This part closes a toy controller from below, carries its circuit board and plugs the whole box onto two grid plates.

Origin: the box's centre, z = 0 at the grid plates' top.
- Shell above: its opening is 75.9 × 55.9 mm at the rim. Its bosses, at (±34, ±24), end on the board's top at z = 10 and take 2.2 × 9.5 mm tapping screws with 4.2 mm heads, driven from below.
- Board: 75 × 55 × 1.6 mm, underside at z = 8.4. Plugs are pushed in from above along y = 5, from x = -31 to 20, along y = -13, from x = -33 to 4, and at (33, -15); push buttons surround (26, 16). Allow 20 N at any of them. Soldered pins stand 1.4 mm below the board.
- Two grid plates, side by side with a gap from x = -10 to 10: sockets 6.97 mm wide on a 10 mm pitch, among them (±25, ±15), for studs 7 mm square and 4.5 mm long. Each lets go at about 11 N.

Yearly quantity 20,000.

The board hangs 6.35 mm above the plate, and children press on it from above. So the plate, 75.6 × 55.6 mm and 2 mm thick, grows posts rather than a frame: they leave room for the soldered pins, and the core forms them without slides.

Four posts 7 mm across stand under the shell's bosses and clamp the board between them. They are hollow up to z = 7, which keeps the wall near 1.1 mm and lets the screws' heads in from below. From there a 9.5 mm screw gets 6.5 mm of thread beyond the board.

Four props 3 mm across carry the board's middle, three between or beside the ports and one under the buttons. At 20 N one prop sees 20 / 7.1 = 3 MPa. The one at (7, -4) stands over the gap between the grid plates, 3 mm from its edge. A strip of the plate 10 mm wide bends there at 20 × 3 × 17 / 20 / 6.7 = 8 MPa, and ABS bears about 40.

Four studs at (±25, ±15) hold the box. Lifting it off takes about 44 N, or 11 N per screw. ABS, injection moulded, gated on the end of a stud, where no mark shows.

The part in build123d (millimetres):

```python
"""Controller bottom. Hollow posts take the screws; props carry the board under the ports and keys"""

from functools import cache
from build123d import *

X = Vector(1, 0, 0)
Z = Vector(0, 0, 1)
SIDES = (-1, 1)
DRAFT = 0.6
GAP = 0.05  # each face lies this far inside the grid, so that rows close up
EDGE_R = 0.5
STUD, STUD_H, STUD_BORE, STUD_R, LEAD_IN = 7, 4.5, 3.8, 0.5, 0.3
GRIP_L = 2.8
BOX_CLEAR = 2.6
BOX_SINK = 4.6
BOX_L = 80 - 2 * GAP
BOX_WALL = 2
PLATE_PLAY = 0.15
PLATE_TOP = GAP + BOX_WALL
BOX_STUD_X = 25
INNER_T = 1.1
DOOR_FLOOR = 1.4
CONTROLLER_W = 60 - 2 * GAP
MAIN_BOARD_Z = 8.4
MAIN_SCREWS, MAIN_STUD_YS = [(x * 34, y * 24) for x in SIDES for y in SIDES], (-15, 15)
KEYS_AT = Vector(26, 16)
STEM_D = 3


def facing(origin, x_dir, z_dir):
    return Plane(origin, x_dir=x_dir, z_dir=z_dir)


def stand(origin, x_dir=X, z_dir=Z):
    return Location(facing(origin, x_dir, z_dir))


def level(z):
    return Plane.XY.offset(z)


@cache
def stud():
    """Hollow square stud on z = 0."""
    with BuildPart() as part:
        with BuildSketch():
            RectangleRounded(STUD, STUD, STUD_R)
        extrude(amount=STUD_H)
        tip = part.faces().sort_by(Axis.Z)[-1]
        chamfer(tip.edges(), LEAD_IN - GAP, STUD_H - GRIP_L, reference=tip)
        with BuildSketch(level(STUD_H)):
            Rectangle(STUD_BORE, STUD_BORE)
        extrude(amount=-STUD_H, taper=1, mode=Mode.SUBTRACT)
    return part.part


def stud_on(point, way):
    return stand(point, Z if abs(way.X) else X, way) * stud()


def bottom_plate(width, stud_ys):
    """The plate that closes a box, with four studs for the grid plates"""
    pegs = [stud_on((side * BOX_STUD_X, y, GAP), -Z) for side in SIDES for y in stud_ys]
    with BuildPart() as plate:
        with BuildSketch(level(GAP)):
            RectangleRounded(BOX_L - 2 * (BOX_WALL + PLATE_PLAY), width - 2 * (BOX_WALL + PLATE_PLAY), EDGE_R)
        extrude(amount=BOX_WALL)
        add(pegs)
    return plate.part


MAIN_SEAT = MAIN_BOARD_Z - DOOR_FLOOR
MAIN_PROPS = [(-23, -4), (7, -4), (27, -6), tuple(KEYS_AT)[:2]]

plate = bottom_plate(CONTROLLER_W, MAIN_STUD_YS)
with BuildPart() as bottom:
    add(plate)
    with BuildSketch(level(PLATE_TOP)):
        with Locations(*MAIN_SCREWS):
            Circle(BOX_SINK / 2 + INNER_T + 0.1)
        with Locations(*MAIN_PROPS):
            Circle(STEM_D / 2)
    extrude(amount=MAIN_BOARD_Z - PLATE_TOP, taper=DRAFT)
    with BuildSketch(level(GAP)):
        with Locations(*MAIN_SCREWS):
            Circle(BOX_SINK / 2 + 0.1)
    extrude(amount=MAIN_SEAT - GAP, taper=DRAFT, mode=Mode.SUBTRACT)
    with Locations(*MAIN_SCREWS):
        Hole(BOX_CLEAR / 2)

result = bottom.part
```
